A servo motor drives a press through this gear, at 3,000 rpm and up to 5.6 N m, in grease over two shifts; it meshes with a 37-tooth idler of module 1, 20° and no shift, 35 mm away. Measured from the 24 mm collar on the motor's shaft toward the shaft's end, the 19 mm seat is 36 long, a 6×6×25 key lies at 5.5 to 30.5, the idler's teeth lie at 23 to 39, and a washer and screw close the end. The motor must go in and out of a 36 mm hole in the gear case with the gear on its shaft; 300 motors are fitted a year.

With 37 teeth on the idler and 35 mm between centres, the pinion has 2 × 35 − 37 = 33 teeth. Its tips measure 35 mm and pass the 36 mm hole with 0.5 to spare all round.

The teeth are 14 wide and sit at the far end, 1 inside the idler's at each side. From there a 30 mm hub runs back to the collar. It is just under the teeth's 30.5 mm root, so the hob runs out over it freely, and it leaves 2.4 mm over the keyway's corners. The whole piece is 38 long, 2 more than the seat, so the end washer presses on the pinion and draws it against the collar.

The tooth force is modest, 5.6 N m / 16.5 mm = 340 N, but every tooth meets the idler 50 times a second. Hence 16MnCr5, hobbed and case hardened for wear. The bore and both ends are ground after hardening, so that the teeth run true on the shaft.

The part in CadQuery (millimetres):

```python
"""Motor pinion. Keyed to the motor's shaft, and drawn against its collar by the end screw.

Z = 0 is the toothed end, 38 from the collar, and Z runs toward the collar.
"""

from math import acos, cos, pi, radians, sin, tan
import cadquery as cq

EDGE = 0.5
KEYWAY_R = 0.5
PINION = (1, 33, 0, 14)  # module, teeth, shift, width
BACKLASH, PRESSURE_ANGLE = 0.06, 20
MOTOR_KEY = (6, 6, 25, 3.5, 2.8)  # DIN 6885: 14 N/mm2 on its flanks at 5.6 N m
PINION_HUB_D = 30
PINION_L = 38
MOTOR_SHAFT_D = 19


def keyway(d, length, key):
    reach = d / 2 + key[4]
    return (
        cq.Workplane("XY")
        .center(0, reach / 2)
        .rect(key[0], reach)
        .extrude(length)
        .edges("|Z")
        .fillet(KEYWAY_R)
    )


def tip_diameter(gear):
    module, teeth, shift, _ = gear
    return module * (teeth + 2 + 2 * shift)


def toothed(gear):
    """An involute spur gear with a tooth on +X."""
    module, teeth, shift, width = gear
    alpha, pitch_r = radians(PRESSURE_ANGLE), module * teeth / 2
    base_r, root_r, tip_r = pitch_r * cos(alpha), pitch_r + module * (shift - 1.25), tip_diameter(gear) / 2
    thickness = module * (pi / 2 + 2 * shift * tan(alpha)) - BACKLASH

    def half_angle(r):
        a = acos(min(base_r / r, 1))
        return thickness / (2 * pitch_r) + tan(alpha) - alpha - tan(a) + a

    def at(r, a):
        return (r * cos(a), r * sin(a))

    foot_r = root_r + 0.3 * module
    flank = [(root_r, half_angle(foot_r) + 0.2 * module / root_r)]
    flank += [(r, half_angle(r)) for r in (foot_r + (tip_r - foot_r) * k / 5 for k in range(6))]
    step = 2 * pi / teeth
    outline = cq.Workplane("XY")
    for k in range(teeth):
        mid = k * step
        rising = [at(r, mid - a) for r, a in flank]
        falling = [at(r, mid + a) for r, a in reversed(flank)]
        outline = (
            outline.spline(rising)
            .threePointArc(at(tip_r, mid), falling[0])
            .spline(falling)
            .threePointArc(at(root_r, mid + step / 2), at(root_r, mid + step - flank[0][1]))
        )
    return outline.close().extrude(width)


hub = (
    cq.Workplane("XY")
    .circle(PINION_HUB_D / 2)
    .extrude(PINION_L)
    .faces(">Z")
    .edges()
    .chamfer(EDGE)
)

pinion = (
    toothed(PINION)
    .union(hub)
    .faces(">Z")
    .workplane(origin=(0, 0, PINION_L))
    .hole(MOTOR_SHAFT_D)
    .edges("%CIRCLE")
    .edges(cq.selectors.RadiusNthSelector(0))
    .chamfer(EDGE)
    .cut(keyway(MOTOR_SHAFT_D, PINION_L, MOTOR_KEY))
)

result = pinion
```
